Hip, knee and ankle of a humanoid's leg each need an outer side plate that lets the joint turn on a 30 × 42 × 7 mm bearing, whose inner end lies 50.75 mm from the leg's middle plane, and that ties it to the limb, whose side faces lie 40 mm from that plane. The limb offers four M5 threads, 27 mm either side of its centre line at 94 and 112 mm from the joint axis, and two 6 mm pin holes 28 mm either side at 103 mm; the neighbouring limb, up to 45 mm from the middle plane, sweeps a 75 mm radius round the axis, and its drive, 94 mm across and centred on that axis, reaches 49.25 mm from the plane. Standing on the outer edge of one foot puts up to 1.4 kN on the bearing along the limb, a 76 mm cover with a 39 mm spigot and six M3 screws on 66 mm closes the outside, and twelve plates are needed a year.

The plate stands 10.75 mm further out than the limb's faces, so it needs feet. Plate and feet are milled as one from 7075-T6: 9 mm of plate, and two pads that reach in to the limb. The pads begin 86 mm from the axis, 11 mm outside the neighbour's sweep.

The bearing's seat opens inward and is 7.5 mm deep for a 7 mm bearing. The outer ring can float, and the plate slides off once its screws are out. A 1.5 mm lip remains outside, bored to 39 mm, and centres the cover.

Two 6 mm pins share the 1.4 kN, which is 25 MPa in each. Four sunk M5 screws clamp the pads.

The head is round, 43 mm in radius, which leaves 10 mm outside the cover's screw circle. The lower edge is notched between the pads, and the outer rim has a 2 mm chamfer.

The part in build123d (millimetres):

```python
"""Bearing cheek."""

import math
from typing import NamedTuple
from build123d import *

X = Vector(1, 0, 0)
Z = Vector(0, 0, 1)
HERE = Location()
CUT = Mode.SUBTRACT
LEAD = 0.5  # lead-in chamfer of bores, spigots and seats
GAP = 1.5  # between a drive's cap and the cheek beside it


def outline(plane, *corners):
    """A face on the plane with corners (u, v) or (u, v, radius)."""
    if sum(a[0] * b[1] - a[1] * b[0] for a, b in zip(corners, corners[1:] + corners[:1])) < 0:
        corners = corners[::-1]
    spots, turns = [Vector(*c[:2]) for c in corners], []
    for k, (at, corner) in enumerate(zip(spots, corners)):
        back, on = (spots[k - 1] - at).normalized(), (spots[(k + 1) % len(spots)] - at).normalized()
        radius, half = (*corner, 0)[2], math.acos(max(-1, min(1, back.dot(on)))) / 2
        leg = radius / math.tan(half)
        turns.append((at + back * leg, radius and at + (back + on).normalized() * radius * (1 / math.sin(half) - 1), at + on * leg))
    edges = []
    for k, (start, middle, end) in enumerate(turns):
        after = turns[(k + 1) % len(turns)][0]
        if (after - end).dot(spots[(k + 1) % len(spots)] - spots[k]) < -1e-4:
            raise ValueError(f"the radii at {corners[k]} and the next corner overlap")
        if middle:
            edges.append(Edge.make_three_point_arc(start, middle, end))
        if (after - end).length > 1e-6:
            edges.append(Edge.make_line(end, after))
    return plane * Face(Wire(edges))


def both(*half):
    """The corners of one half, and their mirror images about u = 0."""
    return (*half, *((-c[0], *c[1:]) for c in half[::-1] if c[0]))


def side(x):
    """Seen from the left: u is y, v is z; it extrudes along +x."""
    return Plane.YZ.offset(x)


def facing(way, at=(0, 0, 0), across=None):
    """A place whose z axis points along way."""
    return Location(Plane(origin=at, z_dir=way, x_dir=across))


def polar(radius, angle):
    return radius * math.cos(math.radians(angle)), radius * math.sin(math.radians(angle))


def chamfered(*steps):
    """The (radius, z) corners of a turned section given as (diameter, z) or (diameter, z, chamfer)."""
    spots, out = [Vector(s[0] / 2, s[1]) for s in steps], []
    for k, (at, step) in enumerate(zip(spots, steps)):
        ends = [at + (spots[j % len(spots)] - at).normalized() * step[2] for j in (k - 1, k + 1)] if len(step) > 2 else [at]
        out += [(end.X, end.Y) for end in ends]
    return out


def turn(*steps, at=HERE, mode=Mode.ADD):
    """Revolves a turned section about the z axis of at."""
    revolve(at * outline(Plane.XZ, *chamfered(*steps)), Axis.Z.located(at), mode=mode)


TRIPOD = 6.35  # 1/4-20 UNC
PITCH = {2: 0.4, 2.5: 0.45, 3: 0.5, 4: 0.7, 5: 0.8, 6: 1, TRIPOD: 1.27}
CLEAR = {2: 2.4, 2.5: 2.9, 3: 3.4, 4: 4.5, 5: 5.5, 6: 6.6, TRIPOD: 7}
COUNTERBORE = {2: 4.3, 2.5: 5.1, 3: 6.1, 4: 7.6, 5: 9.2, 6: 10.8}
CAP, SUNK, SELF = "ISO4762", "ISO10642", "TAPPING"


class Screws(NamedTuple):
    """A pattern of screws. A seat lies under a head, its z axis pointing out; grip is what the screw clamps, sink the counterbore over the seat."""

    d: float
    length: float
    grip: float
    seats: list
    sink: float = 0
    kind: str = CAP

    def on(self, *places):
        return self._replace(seats=[place * seat for place in places for seat in self.seats])

    def threads(self, depth):
        """The same pattern as the tapped holes of a bought unit."""
        return [{"male": False, "d": self.d, "pitch": PITCH[self.d], "from": (s * Pos(0, 0, -self.grip)).position, "to": (s * Pos(0, 0, -self.grip - depth)).position} for s in self.seats]


def seats(way, *points):
    return [facing(way, point) for point in points]


def circle(pcd, angles, z, way=Z):
    return seats(way, *((*polar(pcd / 2, a), z) for a in angles))


def every(count, start=0):
    return [start + k * 360 / count for k in range(count)]


def sink_holes(places, *steps, thread=None, reamed=False):
    """Drilled holes, given as (diameter, z) steps along each place's z axis; thread is the size that they are tapped to."""
    tool = Solid.revolve(outline(Plane.XZ, (0, steps[0][1]), *((d / 2, z) for d, z in steps), (0, steps[-1][1])), 360, Axis.Z)
    with Locations(*places):
        add(tool, mode=CUT)


def drill(*patterns):
    """Clearance holes, counterbored or countersunk as the pattern says."""
    for s in patterns:
        hole, foot = (0.1 * round(11 * s.d + 1) if s.kind == SELF else CLEAR[s.d]), -s.grip - 0.3
        if s.kind == SUNK:
            sink_holes(s.seats, (2.24 * s.d + 2, 1), (hole, hole / 2 - 1.12 * s.d), (hole, foot))
        elif s.sink:
            sink_holes(s.seats, (COUNTERBORE[s.d], s.sink), (COUNTERBORE[s.d], 0), (hole, 0), (hole, foot))
        else:
            sink_holes(s.seats, (hole, 0), (hole, foot))


def tap(*patterns, through=0, pointed=False):
    """Tapped holes: blind, with the tap drill's run-out under the thread, or through a wall of that thickness. The drill's point is drawn where it comes near another hole."""
    for s in patterns:
        if s.kind == SELF:
            sink_holes(s.seats, (0.8 * s.d, 0), (0.8 * s.d, -s.length - 1.5))
            continue
        pitch = PITCH[s.d]
        end = -s.grip - through if through else -s.length - 1.6 * pitch
        core, foot = s.d - pitch, end - 2 * pitch
        run_out = () if through else ((core, end), (core, foot), *[(0.1, foot - 0.3 * core)] * pointed)
        sink_holes(s.seats, (s.d, -s.grip / 2), (s.d, end), *run_out, thread=s.d)


class Dowels(NamedTuple):
    """A pattern of hardened pins, m6, in reamed holes. A seat lies in the joint's face; the pin stands rise out of it, along the seat's z axis.
    The seats take the kinds in turn; a diamond pin's lands face along its seat's x axis."""

    d: float
    seats: list
    rise: float = 8
    kinds: tuple = ("Dowel",)

    on = Screws.on


DOWEL_L = 16


def ream(*patterns, mate=False, through=0):
    """The holes that the pins are pressed into or, for the mate, those that go over them: blind, or through a wall of that thickness."""
    for s in patterns:
        end = -(through or (s.rise if mate else DOWEL_L - s.rise) + 0.5)
        sink_holes([seat * Rot(180 * mate, 0, 0) for seat in s.seats], (s.d, 0), (s.d, end), *(() if through else ((s.d - 0.2, end), (s.d - 0.2, end - 0.6))), reamed=True)


def rim_of(part, way, end=-1):
    """The edges round a piece's outermost face along an axis."""
    return part.faces().filter_by(way).group_by(way)[end].edges()


class Drive(NamedTuple):
    """One size of joint drive. Its z axis runs inward from the output hub's face."""

    name: str
    d: float  # housing
    screw: float  # of ring, circular spline and output
    flange: tuple  # output hub: diameter, thickness, neck
    output: tuple  # its bolt circle and angles
    ring: tuple  # bearing ring: bolt circle, screws, seal's outside
    roller: tuple  # crossed roller bearing: bore, outside, width
    spline: tuple  # circular spline: outside, width, bolt circle, screws, as on the high-torque cup sets 25 and 20 and the plain cup set 17
    cup: tuple  # flexspline: outside, length to the spline, boss, bore, bolt circle, screws, their size
    wave: tuple  # wave generator: hub, its rise, bore, end screw
    ball: tuple  # shaft bearings: name, bore, inner ring, outside; of clearance C3, since both rings of the front one are pressed
    motor: tuple  # stack, end winding, stator's bore, rotor's bore; the stator is as wide as the spline
    base: tuple  # holes in a cap that carries the drive: bolt circle, angles, screw
    web: float  # housing's bore round the cup
    closing: int  # screws between housing and cap
    lead: float = 6  # its cable
    lid: float = 7  # the cap's thickness
    head_room: float = 1.5  # from the hub's face to the heads of the ring's screws, which the next link turns past
    foot: tuple = ()  # tapped holes in a cap that is bolted down from outside: bolt circle, angles, screw

    z_ring = property(lambda s: s.head_room + s.screw)
    z_roller = property(lambda s: s.flange[1] + 2.5)
    z_face = property(lambda s: s.z_roller + 1.5)  # of the housing: the bearing stands out of it, and centres the ring
    z_washer = property(lambda s: s.z_roller + s.roller[2])
    z_cup = property(lambda s: s.z_washer + 4)
    z_spline = property(lambda s: s.z_cup + s.cup[1])
    z_carrier = property(lambda s: s.z_spline + s.spline[1])
    z_wave = property(lambda s: s.z_carrier + s.wave[1])
    z_ball = property(lambda s: s.z_wave + 1.5)
    z_stack = property(lambda s: s.z_ball + BALL_WIDTH + 3.5)
    z_cap = property(lambda s: s.z_stack + s.motor[0] + s.motor[1] + 1)
    z_rear_ball = property(lambda s: s.length - 10)
    z_lead = property(lambda s: s.length - s.grommet / 2)
    z_sensor = property(lambda s: s.z_washer + 2.2)  # 0.5 clear of the flexspline
    length = property(lambda s: s.z_cap + s.lid)
    grommet = property(lambda s: s.lead + 4)
    half = property(lambda s: (s.length + GAP) / 2)  # from a fork's middle to each cheek


BALL_WIDTH = 5  # of the shaft bearings
SUPPORT = (30, 35.8, 42, 7)  # thin-section bearing: bore, inner ring, outside, width; it is bonded on its trunnion, and the cheek slides over it
TRUNNION_H = SUPPORT[3]
SUPPORT_D = SUPPORT[2] + 0.03
SUPPORT_LIP = 39
SUPPORT_DEPTH = TRUNNION_H + 0.5
LEG = Drive("Leg drive", 94, 4, (76, 7, 60), (66, every(16, 11.25)), (87, 12, 68), (50, 80, 13), (85, 10, 75, 16), (63.5, 21.8, 40, 20, 30, 8, 6), (25, 5.2, 11, 6), ("6802", 15, 17.9, 24), (13, 5.5, 63, 51), (), 67, 4, lead=7)
COVER_SCREWS = Screws(3, 8, 2.8, circle(66, every(6, 30), 2.8), 4)


def support_seat(at, thick):
    """Seat of a support bearing in a cheek whose inner face lies at z = 0; the bearing goes in from that face."""
    turn((0, 0), (SUPPORT_D + 2 * LEAD, 0), (SUPPORT_D, LEAD), (SUPPORT_D, SUPPORT_DEPTH), (SUPPORT_LIP, SUPPORT_DEPTH), (SUPPORT_LIP, thick), (0, thick), at=at, mode=CUT)


CHEEK_T, CHEEK_D, CHEEK_L, CHEEK_PAD = 9, 86, 124, 84  # the pads begin 2 mm further from the axis than CHEEK_PAD
FRAME_X, TUBE = 24, 16  # inner face of a tube frame, and its tubes
FLANK = FRAME_X + TUBE
CHEEK_SCREWS = Screws(5, 25, 14, seats(X, *((FLANK + 14, y, z) for y in (-27, 27) for z in (-94, -112))), 8)
CHEEK_DOWELS = Dowels(6, seats(-X, *((FLANK, y, -103) for y in (-28, 28))))  # they take the bearing's load into the limb
SUPPORT_AT = facing(X, (LEG.half, 0, 0), Z)


def cheek():
    half = CHEEK_D / 2
    extrude(outline(side(LEG.half), *both((half, half, half), (half, -25, 80), (38, -62, 120), (44, -CHEEK_L, 7), (22, -CHEEK_L, 8), (0, -106, 22))), CHEEK_T)
    chamfer(rim_of(BuildPart._get_context(), Axis.X), 2)
    for way in (1, -1):
        extrude(outline(side(FLANK), (way * 19, -CHEEK_PAD - 2, 5), (way * 37, -CHEEK_PAD - 2, 5), (way * 39, -119, 5), (way * 21, -119, 5)), LEG.half - FLANK)
    drill(CHEEK_SCREWS)
    ream(CHEEK_DOWELS)


with BuildPart() as plate:
    cheek()
    support_seat(SUPPORT_AT, CHEEK_T)
    tap(COVER_SCREWS.on(SUPPORT_AT * Pos(0, 0, CHEEK_T)), through=CHEEK_T)

result = plate.part
```
